Four status lamps on a quadcopter's control board have to show through its roof as a row of short bars. Millimetres; y runs toward the tail, z up from the ground.

- The roof has four round-ended slots, 1.6 wide and 9.7, 8.2, 6.7 and 5.7 long, at y 1.6, -4.1, -9.8 and -15.5.
- The roof's outer face falls from z 30.8 at the first slot to 30.67 at the last, and by another 0.15 toward the first slot's ends.
- A flat seat under the roof, 3.0 wide, joins the slots at z 29.1.
- The board's top, with one lamp under each slot, is at z 26.1. Leave at least 1.5 above it.
- The lamps should hardly show when they are off.
- Fingers rub over the roof, and nothing may catch.
- 60,000 sets of four bars a year, fitted by hand from below.

Four loose bars would mean four tiny pieces to place, so I join them with a spine and fit one piece. It is moulded in smoked polycarbonate, which passes enough light from a lamp close behind it and looks dark when the lamp is off.

The spine is 3.0 mm wide and 1.2 mm thick. Its top lies on the roof's seat at z 29.1, where it is cemented, and its back at 27.9 leaves 1.8 mm over the board for the lamps.

Each bar is 1.4 mm wide and 0.2 mm shorter than its slot, so it has 0.1 mm all round. Their flat tops lie 0.25 mm below the roof on its middle line, and still 0.1 mm at the longest bar's ends, so fingers slide over the slots without touching them. Each bar starts at the spine's flat back, so light enters over its full length. The tool parts on that back and gates at the longest bar.

CAD program (build123d, mm):

```python
"""Light guide."""

from build123d import *

HALF_W, CREASE_X, NOSE_Y, TAIL_Y, TOP_Z, CROWN = 18.3, 14.5, -34, 41, 30.8, 1.4
BELLY_Z = 5.0
BELLY_CROWN = 0.8
CHIN_Z = 8.2
OUTLINES = [  # x, nose, tail, top, belly, chin, nose radius, tail radius, droop of the top's ends
    (0, NOSE_Y, TAIL_Y, TOP_Z, BELLY_Z, CHIN_Z, 4.8, 1.6, 0.4),
    (CREASE_X, NOSE_Y + CROWN, TAIL_Y - CROWN, TOP_Z - CROWN, BELLY_Z + BELLY_CROWN, CHIN_Z + CROWN, 4.2, 1.6, 0.4),
    (16.8, -30.1, 37.4, 28.0, 8.4, 10.9, 3.0, 1.6, 0.3),
    (HALF_W, -27.2, 34.6, 26.0, 11.2, 11.5, 1.5, 1.5, 0.1),
]
BARS, BAR_Y, BAR_PITCH, BAR_W, BAR_SUNK = (9.5, 8.0, 6.5, 5.5), 1.6, 5.7, 1.4, 0.25
BAR_YS = [BAR_Y - k * BAR_PITCH for k in range(len(BARS))]
SPINE_OF_GUIDE, GUIDE_T, GUIDE_SEAT_Z = 3.0, 1.2, 29.1


def roof_z(y):
    """Height of the top on the middle line."""
    droop = OUTLINES[0][-1]
    return TOP_Z - droop * ((y - (NOSE_Y + TAIL_Y) / 2) / (0.44 * (TAIL_Y - NOSE_Y))) ** 2


base = Plane.XY.offset(GUIDE_SEAT_Z - GUIDE_T)
with BuildPart() as guide:
    with BuildSketch(base):  # spine
        with Locations((0, (BAR_YS[0] + BAR_YS[-1]) / 2)):
            Rectangle(SPINE_OF_GUIDE, BAR_YS[0] - BAR_YS[-1])
    extrude(amount=GUIDE_T)
    for length, y in zip(BARS, BAR_YS):
        with BuildSketch(base):
            with Locations((0, y)):
                SlotOverall(length, BAR_W)
        extrude(amount=roof_z(y) - BAR_SUNK - base.origin.Z)

result = guide.part
```
